- Outer half of a greased gearcase that is also the swinging arm of a robot's drive wheel.
- Origin: wheel axis in the motor's face; x backward, y up, z outward, mm.
- The other half ends at z 11.5. Its outline runs round circles of radius 21.2 at (0, 0), 17.8 at (−40.7, 3.6), 14 at (−58.8, 5.1) and 4.4 at (−60, −13).
- Wheel bearing 16 × 5, from z 19.8 to 24.8; a second one, in the other half, is centred at z 4. The wheel pushes up with as much as 60 N at z 31. Its rim starts at z 22, hollow inside to radius 25.
- Two 3 mm gear pins end at z 20.5: (−22.6, 2.0) and (−40.7, 3.6). The gears on them reach z 18.9 and 11.4. The wheel's own gear, at (0, 0), has a radius of 18.4 and reaches z 18.6.
- The arm swings 21° on a 4 mm pin at (−60, −13), between walls; the outer one stands at z 22.6, and with the arm up its top edge is cut down to y 22.8 around the switch.
- At full drop the arm must push a switch lever: contact at (−72, 25), z 22.
- Hair and dust outside; 50,000 a year.

With 60 N at z 31 and the outer bearing centred at 22.3, that bearing sees more than the wheel's load: about 88 N. Its seat therefore stands in a boss 19.6 mm across that reaches out to z 26.3, inside the hollow wheel. The seat is 15.91 mm over a 3 mm length, for a light press. Its shoulder touches only the outer ring.

The rest is an ABS shell with 1.8 mm walls, moulded with its open face on the parting line. The gear pins locate it on the other half. Their holes are 3.08 mm, so both mouldings can scatter a little, and they end blind, which keeps the grease in.

Three ears as deep as the shell take screws from the motor's side. The pivot's boss ends 0.3 mm short of the outer wall and keeps the arm from wandering sideways. A 4 mm peg on a web reaches to z 24.5 and trips the switch.

The model, in CadQuery:

```python
"""Left arm cover."""

from math import acos, atan2, cos, degrees, dist, radians, sin, tan
import cadquery as cq

DRAFT, DEEP_DRAFT = 1, 0.6
THIN = 1.8
BOSS_D = 6
PILOT = 2.3
PIN_D = 3
PLAY = 0.2
# gears: module, teeth, shift
PINION, FINE_WHEEL, COARSE_PINION = (0.6, 12, 0.3), (0.6, 48, 0), (0.8, 12, 0.3)
AXLE_GEAR = (0.8, 44, 0)
FINE_FACE, COARSE_FACE, GEAR_GAP, FIRST_LEVEL = 4, 7, 0.5, 2.6
LEVEL = [FIRST_LEVEL + k * (FINE_FACE + GEAR_GAP) for k in range(3)]  # of each mesh, from the motor's face
BEARING_D = 16
BEARING_W = 5
BEARING_GRIP = 3
BEARING_FIT, PIN_FLOOR, PIN_FIT = 0.09, 0.5, 0.08
OUTER_BEARING_Z = 19.8
CASE_ROOM, MOTOR_END_R, SPACER_D = 1, 14, 5.4
WHEEL_TRAIN = [(AXLE_GEAR, COARSE_PINION, 175), (FINE_WHEEL, PINION, 175), (FINE_WHEEL, PINION, 175)]
WHEEL_EARS = [(22.9, 8.3, 200), (-30, 24.5, 270), (-68.8, -12.3, 29)]  # screw, and the direction to the case's wall
LONG_SPLIT = 11.5
LONG_DEPTH = 21.2
ARM_X = 89
PIVOT = (-60, -13)
PIVOT_D = 4
TRIP_PEG, TRIP_PEG_D, TRIP_PEG_END = (-72, 25.3), 4, 24.5
CARRIER_X = (87.6, 111.6, 131)


def lean(height, draft=DRAFT):
    return height * tan(radians(draft))


def polar(r, angle, origin=(0, 0)):
    return origin[0] + r * cos(radians(angle)), origin[1] + r * sin(radians(angle))


def belt(circles, z, grow=0):
    """The outline that a belt takes round circles (x, y, r), given anticlockwise."""
    circles = [((x, y), r + grow) for x, y, r in circles]
    pairs = list(zip(circles, circles[1:] + circles[:1]))
    normals = [degrees(atan2(b[1] - a[1], b[0] - a[0]) - acos((ra - rb) / dist(a, b))) for (a, ra), (b, rb) in pairs]
    first, first_r = circles[0]
    outline = cq.Workplane("XY", origin=(0, 0, z)).moveTo(*polar(first_r, normals[0], first))
    for (_, (b, rb)), start, end in zip(pairs, normals, normals[1:] + normals[:1]):
        outline = outline.lineTo(*polar(rb, start, b)).threePointArc(
            polar(rb, start + (end - start) % 360 / 2, b), polar(rb, end, b)
        )
    return outline.close()


def boss(point, d, foot, top, draft=DRAFT):
    """A drafted boss, d across at its top."""
    height = abs(top - foot)
    way = 1 if top > foot else -1
    return cq.Solid.makeCone(
        d / 2 + lean(height, draft), d / 2, height, cq.Vector(*point, foot), cq.Vector(0, 0, way)
    )


def pilot(point, d, mouth, floor):
    """A drafted hole, d across at its mouth."""
    return boss(point, d - 2 * lean(abs(floor - mouth), DEEP_DRAFT), mouth, floor, DEEP_DRAFT)


def bush(point, d, mouth, end):
    """A drafted running bore, d across at its narrow end."""
    return boss(point, d, mouth, end, DEEP_DRAFT)


def tip_r(gear):
    module, teeth, shift = gear
    return module * (teeth / 2 + 1 + shift)


def shafts(train):
    """Centre of each shaft from the output to the motor."""
    out = [(0, 0)]
    for (module, teeth, shift), (_, driver_teeth, driver_shift), way in train:
        reach = module * ((teeth + driver_teeth) / 2 + shift + driver_shift)
        out.append(polar(reach, way, out[-1]))
    return out


def case_circle(train, k):
    return *shafts(train)[k], tip_r(train[k][0]) + CASE_ROOM + THIN if k < len(train) else MOTOR_END_R


LONG_PINS = [(LEVEL[1] - 0.2, LEVEL[2] + COARSE_FACE + 0.5), (LEVEL[0] - 0.2, LEVEL[2])]
RIM = [*(case_circle(WHEEL_TRAIN, k) for k in (0, 2, 3)), (*PIVOT, 4.4)]
ARM_PLAY = ARM_X - CARRIER_X[0] - 0.3

roof = LONG_DEPTH - THIN
height = LONG_DEPTH - LONG_SPLIT
seat = OUTER_BEARING_Z + BEARING_W

# the peg that works the wheel-drop switch, on a web
web = [(*TRIP_PEG, 1.3), (*polar(MOTOR_END_R - 1, 123, RIM[2][:2]), 1.3)]
cover = belt(web, LONG_SPLIT).extrude(height, taper=DRAFT)
cover = cover.union(boss(TRIP_PEG, TRIP_PEG_D, LONG_SPLIT, TRIP_PEG_END, DEEP_DRAFT))

# the case's outside, with its screw ears
cover = cover.union(belt(RIM, LONG_SPLIT).extrude(height, taper=DRAFT))
ear_d = BOSS_D - 0.2
for u, w, way in WHEEL_EARS:
    ear = [(u, w, ear_d / 2), (*polar(3.6, way, (u, w)), ear_d / 2 + 0.3)]
    cover = cover.union(belt(ear, LONG_SPLIT).extrude(height, taper=DRAFT))

# room for the gears
room = (
    belt(RIM, LONG_SPLIT, -THIN)
    .extrude(roof - LONG_SPLIT, taper=DRAFT)
    .faces(">Z")
    .edges()
    .fillet(THIN / 2)
)
cover = cover.cut(room)

# It is set to the case by the two gear pins: their holes have the play that the two mouldings' scatter asks.
for at, (_, high) in zip(shafts(WHEEL_TRAIN)[1:-1], LONG_PINS):
    cover = cover.union(boss(at, SPACER_D, roof, high))
    cover = cover.cut(bush(at, PIN_D + PIN_FIT, high, LONG_DEPTH - PIN_FLOOR))
for u, w, _ in WHEEL_EARS:
    cover = cover.cut(pilot((u, w), PILOT, LONG_SPLIT, LONG_DEPTH))

# the arm's pivot
cover = (
    cover.union(boss(PIVOT, PIVOT_D + 3.4, roof, LONG_SPLIT))
    .union(boss(PIVOT, PIVOT_D + 3.4, LONG_DEPTH, LONG_DEPTH + ARM_PLAY))
    .cut(bush(PIVOT, PIVOT_D + PLAY, LONG_SPLIT, LONG_DEPTH + ARM_PLAY))
)

# the bearing's housing
cover = (
    cover.union(boss((0, 0), BEARING_D + 2 * THIN, LONG_DEPTH, seat + 1.5))
    .edges(cq.selectors.BoxSelector((-11, -11, LONG_DEPTH - 0.1), (11, 11, LONG_DEPTH + 0.1), boundingbox=True))
    .fillet(THIN / 2)
)

# For a 688 bearing: lead-in, seat, and a shoulder that touches the outer ring only.
r = (BEARING_D - BEARING_FIT) / 2
bearing_seat = (
    cq.Workplane("XZ")
    .polyline(
        [
            (0, roof),
            (r + 0.3, roof),
            (r, seat - BEARING_GRIP),
            (r, seat),
            (r - 1.2, seat),
            (r - 1.2, seat + 1.5),
            (0, seat + 1.5),
        ]
    )
    .close()
    .revolve(360, (0, 0, 0), (0, 1, 0))
)

result = cover.cut(bearing_seat)
```
